- Covers the service window in the throat of a robot's wrist fork. Behind it are a motor, cables and the screws that hold the fork.
- Datum: the centre of the window, on a flat milled face.
- Window: 74 mm wide, 82 high, with 22 mm corners.
- The face is 90 mm wide between two cheeks and about 125 high.
- Two M4 threads, 49 mm above and below the centre.
- A sponge gasket lies under the part, pressed from 3 to 2 mm. It needs at least 6 mm of land all round.
- Each screw has a steel collar of Ø6 with a 9 mm head, which spans the gasket and 3 mm more.
- IP54. The wrist swings past at a distance of over 15 mm.
- 1,500 a year.

A flat face and a flat gasket need only a flat plate. I cut it by laser from aluminium sheet, since it rides far out on the arm, and powder coat it against coolant.

Between the cheeks there are 90 mm. A width of 88 leaves 1 mm on each side and gives the gasket a land of 7 mm beside the window. The height of 112 mm gives 15 mm of land above and below, where the two screws sit outside the opening.

The sheet is 3 mm thick, because the collars span exactly that. With only two screws, the long sides are held down by the sheet's own stiffness, which also speaks against thinner stock. The holes are 6.4 mm, so the Ø6 collars pass through and stop the screws at the right squeeze. The corners have a radius of 6 mm and the edges are tumbled, as fitters handle the lid.

The part in build123d (millimetres):

```python
"""Fork lid. Its underside is z = 0, which lies 2 mm above the milled face, on the pressed gasket."""

import math
from typing import NamedTuple
from build123d import *

AXES = {"+X": (1, 0, 0), "-X": (-1, 0, 0), "+Y": (0, 1, 0), "-Y": (0, -1, 0), "+Z": (0, 0, 1), "-Z": (0, 0, -1)}
PITCH = {3: 0.5, 4: 0.7, 5: 0.8, 6: 1, 8: 1.25, 10: 1.5, 12: 1.75, 16: 2, 25: 1.5, 32: 1.5}


def facing(axis, x=0, y=0, z=0):
    """The plane through a point that looks along an axis."""
    return Plane((x, y, z), x_dir=AXES["+Y" if "X" in axis else "+X"], z_dir=AXES[axis])


class Screws(NamedTuple):
    """A screwed joint. The threads start at the face, and the heads bear one grip above it."""
    face: Plane
    spots: list
    d: int
    length: float
    grip: float
    passage: float = 0  # depth of the drilled hole, where it runs on past the thread

    @property
    def thread_depth(self):
        return math.ceil(self.length - self.grip + 1.5 * PITCH[self.d])

    @property
    def drill_depth(self):
        return self.passage or math.ceil(self.thread_depth + 2.5 * PITCH[self.d])

    def on(self, face):
        return self._replace(face=face)

    def less(self, washer):
        return self._replace(grip=self.grip - washer)

    def at(self, height):
        return [self.face.location * Pos(x, y, height) for x, y in self.spots]


class Flat(NamedTuple):
    """A milled face with round corners."""
    face: Plane
    wide: float
    high: float
    corner: float = 10
    stock: float = 9


GASKET_GAP = 2
SHEET = 3
LIMITER_HOLE = 6.4
LIMITER_HEAD = 1
COVER_GRIP = GASKET_GAP + SHEET + LIMITER_HEAD
THROAT = -118
FORK_GAP = (-44, 46)
LID_SIZE = (88, 112)
THROAT_FACE = Flat(facing("+X", THROAT, sum(FORK_GAP) / 2), FORK_GAP[1] - FORK_GAP[0], 160, 1)
LID_SCREWS = Screws(THROAT_FACE.face, [(0, 49), (0, -49)], 4, 12, COVER_GRIP)


def outline(points):
    """A polygon; a third number rounds that corner."""
    with BuildSketch(mode=Mode.PRIVATE) as sketch:
        turning = sum(a[0] * b[1] - b[0] * a[1] for a, b in zip(points, [*points[1:], points[0]]))
        Polygon(*[p[:2] for p in (points if turning > 0 else points[::-1])], align=None)
        for x, y, radius in (p for p in points if len(p) == 3):
            fillet(sketch.vertices().sort_by_distance((x, y, 0))[0], radius)
    return sketch.sketch


def oblong(x0, x1, y0, y1, corner):
    return outline([(x0, y0, corner), (x1, y0, corner), (x1, y1, corner), (x0, y1, corner)])


def panel(size, corner=6):
    return oblong(-size[0] / 2, size[0] / 2, -size[1] / 2, size[1] / 2, corner)


def pierced(spots, d):
    with Locations(*spots):
        Circle(d / 2, mode=Mode.SUBTRACT)


with BuildPart() as lid:
    with BuildSketch():
        add(panel(LID_SIZE))
        pierced(LID_SCREWS.spots, LIMITER_HOLE)
    extrude(amount=SHEET)

result = lid.part
```
